Each burner of a gas range needs a basin that catches half a litre of boil-over before it reaches the flame probes' openings. Datum: burner axis and worktop surface.

- Worktop opening: 311 × 276 mm, corner radius 33.
- The pot grate's feet stand on the basin's rim, within 335 × 300. Its pegs, 10.6 across at the rim, reach 15.4 down at ±135.6, ±121.4.
- The burner's deck, 158 × 90 with round ends, lies 21.5 down. Four 10 mm posts at ±46, ±20 rise to 20 down; the basin rests on them and is screwed there. A gasket fills the 1.5 mm between.
- A burner seat 69 across comes up through the middle.
- Probes stand at ±57 or ±62, depending on the burner, with nuts 15 across.
- Rails pass 42 down.

Hot, salty, wiped in place. 6,000 a year, one design for all burners.

Half a litre has to stay below the probe openings, so those sit on a mound and the liquid collects round it. The floor is 32 mm below the rim and the mound rises 12 mm. The basin holds about 77,600 mm² × 12 mm, less 0.35 litre for mound and corner radii: 0.58 litre.

At 6,000 a year a press tool pays. I draw it from 0.6 mm stainless 304, with walls leaning 8 degrees and a 10 mm radius round the floor, which also wipes clean. The holes are pierced afterwards.

The mound's top has a radius of 84 mm and so covers the whole deck and its gasket. Thin sheet would bow up between the four screws, so a 3.5 mm lip stiffens the edge of the 73 mm burner hole. Probe holes of 24 mm at ±59.5 mm suit both burner sizes. The rim is 15 mm wide, which carries the grate's feet and gives a lap to seam weld to the worktop. The worktop's opening stands 3 mm outside the basin's mouth. A 5 mm bend at the rim would run out flat only 4.3 mm outside the mouth, and the opening's edge would foul it by 0.2 mm all round. So the bend is 3 mm: it runs out at 2.6 mm and leaves a flat lap of 12 mm. Stainless draws more safely over a wider die edge, so a restrike sharpens the bend to its 3 mm before the holes are pierced.

CAD program (CadQuery, mm):

```python
"""Spill well. z = 0 is the rim's upper face, 0.6 mm above the worktop's surface. Seam welded into the worktop; its mound is screwed down on a gasket on the burner's deck, so that the top is liquid-tight."""

from math import radians, tan
import cadquery as cq

FLOAT = 6
GRATE = (335, 300)
WELL, WELL_CORNER, WELL_T = (305, 270), 30, 0.6
WELL_DEPTH, WELL_DRAFT, MOUND_R, MOUND_H, MOUND_SLOPE, WELL_HOLE, PROBE_HOLE = 32, 8, 84, 12, 30, 73, 24
DAM_R, DAM_H, DAM_SLOPE = 40, 3.5, 60  # a raised lip round the burner's hole keeps the mound flat on its gasket between the screws
RIM_BEND = 3  # runs out flat 2.6 mm outside the mouth, clear of the worktop's opening at 3 mm; restruck after the draw
LARGE = dict(name="Large", kw=6, d=110, hub=36, key=26, ports=56, throat=20, jet=1.85, bypass=0.95)  # on natural gas at 20 mbar; 1.5 kW at low
SMALL = dict(name="Small", kw=3.5, d=100, hub=26, key=20, ports=40, throat=17, jet=1.4, bypass=0.75)  # 0.95 kW at low
POSTS = [(x, y) for x in (-46, 46) for y in (-20, 20)]  # the well is screwed to all four, the rail to the first and the last
PROBE_OFF = 7
PROBE_R = (LARGE["d"] + SMALL["d"]) / 4 + PROBE_OFF


def well_form(t):
    """All that lies under the well's skin, t below its upper face."""
    opening = t * tan(radians(45 - WELL_DRAFT / 2))
    mound = MOUND_R - t * tan(radians(MOUND_SLOPE / 2))
    dam = DAM_R - t * tan(radians(DAM_SLOPE / 2))
    outline = (
        cq.Sketch()
        .rect(WELL[0] + 2 * opening, WELL[1] + 2 * opening)
        .vertices()
        .fillet(WELL_CORNER + opening)
    )
    pocket = cq.Workplane("XY", origin=(0, 0, -t)).placeSketch(outline).extrude(-WELL_DEPTH, taper=WELL_DRAFT)
    hill = (
        cq.Workplane("XZ", origin=(0, 0, -t - WELL_DEPTH))
        .polyline([
            (0, 0),
            (mound + MOUND_H / tan(radians(MOUND_SLOPE)), 0),
            (mound, MOUND_H),
            (dam, MOUND_H),
            (dam - DAM_H / tan(radians(DAM_SLOPE)), MOUND_H + DAM_H),
            (0, MOUND_H + DAM_H),
        ])
        .close()
        .revolve(360, (0, 0, 0), (0, 1, 0))
    )
    form = (
        cq.Workplane("XY", origin=(0, 0, -t))
        .rect(GRATE[0] + 100, GRATE[1] + 100)
        .extrude(-2 * WELL_DEPTH)
        .cut(pocket)
        .union(hill)
    )
    # the level faces, from below: underside, floor, crown, cap, rim
    form = form.faces("|Z").faces("<Z[-2]").edges().fillet(10 + t)
    crown = form.faces("|Z").faces(">Z[-3]").val()
    form = form.newObject(crown.outerWire().Edges()).fillet(5 - t)
    rim = form.faces("|Z").faces(">Z").val()
    form = form.newObject(rim.innerWires()[0].Edges()).fillet(RIM_BEND - t)
    crown = form.faces("|Z").faces(">Z[-3]").val()
    form = form.newObject(crown.innerWires()[0].Edges()).fillet(2 * WELL_T + t)
    return form.faces("|Z").faces(">Z[-2]").edges().fillet(3 * WELL_T - t)


def mound_holes(post):
    """Diameter and place of the holes for the burner's seat, the two probes and the four posts."""
    return [(WELL_HOLE, (0, 0)), *[(PROBE_HOLE, (s * PROBE_R, 0)) for s in (-1, 1)], *[(post, at) for at in POSTS]]


well = (
    cq.Workplane("XY", origin=(0, 0, 1))
    .rect(*GRATE)
    .extrude(-WELL_DEPTH - 3)
    .edges("|Z")
    .fillet(6)
    .intersect(well_form(0))
    .cut(well_form(WELL_T))
)
for d, at in mound_holes(FLOAT):
    well = well.pushPoints([at]).hole(d)

result = well
```
